Where each leg of a spraying drone meets its ground skid, a foot fitting must pass 250 N of landing load down into the skid. The datum is the crossing of the two axes: the skid is a continuous 14 mm tube with a 4.2 mm cross hole there, square to both tubes, its axis 12 mm above the ground, while the leg is a 22 x 1.5 mm tube that ends 12 mm from the datum and rakes 6.65° from square along the skid and leans about 9.7° from upright across it. Stones, mud and pesticide are normal, the fitting must not touch flat ground, and 40,000 a year are needed.

The load pushes down, so the fitting rides on top of the skid and presses on it; the bolt only has to keep it there. The saddle is 50 mm long with 2.5 mm walls, and its skirts end 7 mm below the skid's axis. With the leg's sideways lean, their lower corner stays about 3.5 mm off flat ground.

The leg is glued into a socket 36 mm deep and stands on a shoulder, so the landing load doesn't go through the glue. The tube's end bears on about 97 mm²: 250 / 97 = 2.6 MPa, which is low for glass-filled nylon.

Below the shoulder the socket narrows, because the skid is thinner than the leg, and its outside tapers down to the saddle with it. The 6.65° rake is moulded in, so the tubes need only square saw cuts. One 4.2 mm hole for an M4 bolt is drilled after moulding.

The part in build123d (millimetres):

```python
"""Skid tee. The origin is where the two axes cross; z points up the leg, so the skid rises 6.65 degrees toward +x."""

import math
from collections import namedtuple
from build123d import *

ADD, CUT = Mode.ADD, Mode.SUBTRACT
UP = (0, 0, 1)
RIGHT = (0, -1, 0)
PITCH = {3: 0.5, 4: 0.7, 5: 0.8, 6: 1.0}
Bore = namedtuple("Bore", "at along d depth thread", defaults=[0])  # thread: tapped length; 0 for a plain hole


def sin(degrees):
    return math.sin(math.radians(degrees))


def cos(degrees):
    return math.cos(math.radians(degrees))


def tan(degrees):
    return math.tan(math.radians(degrees))


Tee = namedtuple("Tee", "run_d run_long branch_d seat reach lean")
TEE_WALL, GLUE_GAP, SEAT_DRAFT = 2.5, 0.1, 0.6
LEG_D = 22
LEG_TOP = (88, 172, 528)
LEG_FOOT = (149, 260, 12)
SKID_D = 14
LEG_RUN = Vector(LEG_FOOT) - Vector(LEG_TOP)
LEG_SPLAY, LEG_RAKE = (math.degrees(math.asin(v / LEG_RUN.length)) for v in (LEG_RUN.Y, LEG_RUN.X))
SKID_TEE = Tee(SKID_D, 50, LEG_D, 12, 48, LEG_RAKE)
SKIRT = 7


def outline(points, radius=0, plane=Plane.XY):
    turning = sum(a[0] * b[1] - a[1] * b[0] for a, b in zip(points, [*points[1:], points[0]]))
    with BuildSketch(plane) as sketch:
        Polygon(*(points if turning > 0 else points[::-1]), align=None)
        if isinstance(radius, list):
            for point, r in zip(points, radius):
                if r:
                    fillet(sketch.vertices().sort_by_distance((*point, 0))[0], r)
        elif radius:
            fillet(sketch.vertices(), radius)
    return sketch.sketch


def corners_of(x0, x1, width, y=0):
    return [(x0, y - width / 2), (x1, y - width / 2), (x1, y + width / 2), (x0, y + width / 2)]


def oblong(x0, x1, width, radius=0, plane=Plane.XY, y=0):
    return outline(corners_of(x0, x1, width, y), radius, plane)


def level(z):
    return Plane.XY.offset(z)


def pad(x0, x1, width, z0, z1, radius=0, draft=0, y=0, mode=ADD):
    """An oblong of the given size at z0 that narrows by its draft toward z1."""
    less = abs(z1 - z0) * tan(draft)
    foot = oblong(x0, x1, width, radius, level(z0), y)
    if draft:
        loft([foot, oblong(x0 + less, x1 - less, width - 2 * less, radius and max(radius - less, 0.2), level(z1), y)], ruled=True, mode=mode)
    else:
        extrude(foot, z1 - z0, dir=UP, mode=mode)


def turned(profile, at=(0, 0, 0), along=UP, mode=ADD):
    """A body of revolution from (radius, height) points."""
    across = Plane(origin=at, z_dir=along)
    section = Plane(origin=at, x_dir=across.x_dir, z_dir=-across.y_dir)
    return revolve(outline(profile, plane=section), Axis(at, along), mode=mode)


def drill(bores):
    """Drilled holes, each with the drill's point, and tapped where it has a thread."""
    holes = []
    for b in bores:
        r = (b.d - PITCH[b.d]) / 2 if b.thread else b.d / 2
        threaded = [(b.d / 2, b.thread), (r, b.thread)] if b.thread else []
        holes.append(turned([(0, -0.3), (b.d / 2, -0.3), *threaded, (r, b.depth), (0, b.depth + r / tan(59))], b.at, b.along, Mode.PRIVATE))
    if holes:
        add(holes, mode=CUT)


def boss_feet(builder):
    """The edges where drafted bosses stand on a curved wall."""
    return builder.faces().filter_by(GeomType.CONE).edges().filter_by(GeomType.BSPLINE)


def branch_room(t):
    """The socket in a branch, with a shoulder for the tube."""
    r = (t.branch_d + GLUE_GAP) / 2
    return [(0, 0), (min(t.run_d, t.branch_d) / 2 - 1.6, 0), (min(t.run_d / 2, r - 1.2), t.seat), (r, t.seat), (r + (t.reach - t.seat) * tan(SEAT_DRAFT), t.reach), (0, t.reach)]


def u_section(radius, deep, plane):
    """Half round over a tube, with two drafted skirts."""
    edge = (radius * cos(1), radius * sin(1))
    foot = edge[0] + (deep + edge[1]) * tan(1)
    with BuildSketch(plane) as sketch:
        with BuildLine():
            ThreePointArc(edge, (0, radius), (-edge[0], edge[1]))
            Polyline((-edge[0], edge[1]), (-foot, -deep), (foot, -deep), edge)
        make_face()
    return sketch.sketch


def run_place(t):
    return Rot(0, -t.lean, 0)


def saddle_form(t, wall, deep, half, mode=ADD):
    return extrude(u_section((t.run_d + GLUE_GAP) / 2 + wall, deep, Plane(run_place(t) * Location(Plane.YZ))), half, both=True, mode=mode)


def saddle_half(t):
    return (t.run_d + GLUE_GAP) / 2 + TEE_WALL + 0.05


def saddle_bores(t):
    return [Bore((0, saddle_half(t), 0), RIGHT, 4.2, 2 * saddle_half(t) + 1)]


machined = True
t = SKID_TEE
machined = machined

run, branch = ((d + GLUE_GAP) / 2 + TEE_WALL for d in (t.run_d, t.branch_d))
with BuildPart() as p:
    saddle_form(t, TEE_WALL, SKIRT, t.run_long)
    pad(-t.run_long / 2, t.run_long / 2, 4 * run, -2 * SKIRT, t.reach, draft=1, mode=Mode.INTERSECT)
    turned([(0, 4), (min(run - 1.2, branch + 0.5), 4), (branch + 0.4, t.seat - 1), (branch, t.reach), (0, t.reach)])
    if branch < run:  # the socket stands on the saddle's back
        fillet(boss_feet(p), TEE_WALL / 2)
    saddle_form(t, 0, 2 * SKIRT, t.run_long, CUT)
    turned(branch_room(t), mode=CUT)
    if machined:
        drill(saddle_bores(t))

result = p.part
```
